Pivot pin for the links that raise and lower a robot's wheels. It sits in an aluminium block and carries the link on its free end.

Datum is the block's front face. The block is 12.7 mm thick, with a 10 mm H7 hole right through and a recess at the back, 15 mm across and 2.2 mm deep. After assembly another part closes the back, so nothing may stand proud there. In front comes the link: 8 mm thick, in a dry bush of 10 mm bore, standing 1.2 mm off the face, with the bush's 1 mm flange in the gap. Covers begin 17 mm in front of the face.

The link pushes across the pin with up to 1.15 kN and swings about 21°, hundreds of times an hour. It must come off from the front for service while the pin stays put. 4,000 a year; no grease.

The pin is a short cantilever. The load acts 1.2 + 4 = 5.2 mm from the block, so a 10 mm pin sees 1,150 x 5.2/97 = 62 MPa in bending. 303 stainless carries that, turns freely and gives the dry bush a surface that won't rust.

Two diameters do two jobs. The seat, 10.03 mm over 10 mm of length, is a press fit in the block. The journal is 9.96 mm, so the link turns freely and slips on from the front. Both are cut in one chucking and stay in line.

A 14 x 2 mm head lies in the recess, 0.2 mm below the back face. It stops the pin working forward, and the part behind stops it going back.

In front, a circlip groove 1.1 mm wide starts 9.4 mm from the face. With a 1 mm ring in it, the link has 0.5 mm of play in all. The pin ends at 12.6 mm, clear of the covers.

The model, in FreeCAD:

```python
"""Link pin. Pressed through its block from behind, where the part that closes the back shuts its head in. The block's front face is z = 0, and the link sits toward +z"""

import FreeCAD as App
import Part
from FreeCAD import Vector

LINK_T = 8
LUG_T = 12.7
LINK_PIN_D, LINK_PIN_HEAD, LINK_GAP = 10, (14, 2), 1.2  # the gap takes the bush's flange
Z = Vector(0, 0, 1)
BOTH = (-1, 1)


def chamfered(profile):
    """The corners (r, 0, z) of a turned profile, given as (diameter, z) or (diameter, z, chamfer)."""
    corners, points = [], [Vector(p[0] / 2, 0, p[1]) for p in profile]
    for k, point in enumerate(points):
        if len(profile[k]) > 2:
            for step in BOTH:
                along = (points[(k + step) % len(points)] - point).normalize()
                corners.append(point + along * profile[k][2])
        else:
            corners.append(point)
    return corners


def turn(profile):
    """Revolves a turned profile about z."""
    corners = chamfered(profile)
    section = Part.Face(Part.makePolygon(corners + [corners[0]]))
    return section.revolve(Vector(0, 0, 0), Z, 360)


LINK_PIN_RECESS_DEPTH = LINK_PIN_HEAD[1] + 0.2
PIN_NECK, PIN_BACK, PIN_CLIP, JOURNAL_D = LINK_PIN_RECESS_DEPTH - LUG_T, 0.2 - LUG_T, LINK_GAP + LINK_T + 0.2, LINK_PIN_D - 0.04
LINK_PIN_PROFILE = [
    (0, PIN_BACK),
    (LINK_PIN_HEAD[0], PIN_BACK, 0.4),
    (LINK_PIN_HEAD[0], PIN_NECK),
    (LINK_PIN_D + 0.03, PIN_NECK),
    (LINK_PIN_D + 0.03, -0.5),
    (JOURNAL_D, 0),
    (JOURNAL_D, PIN_CLIP),
    (9.6, PIN_CLIP),
    (9.6, PIN_CLIP + 1.1),
    (JOURNAL_D, PIN_CLIP + 1.1),
    (JOURNAL_D, PIN_CLIP + 3.2, 0.6),
    (0, PIN_CLIP + 3.2),
]  # DIN 471 groove

pin = turn(LINK_PIN_PROFILE)

result = pin
Part.show(result)
```
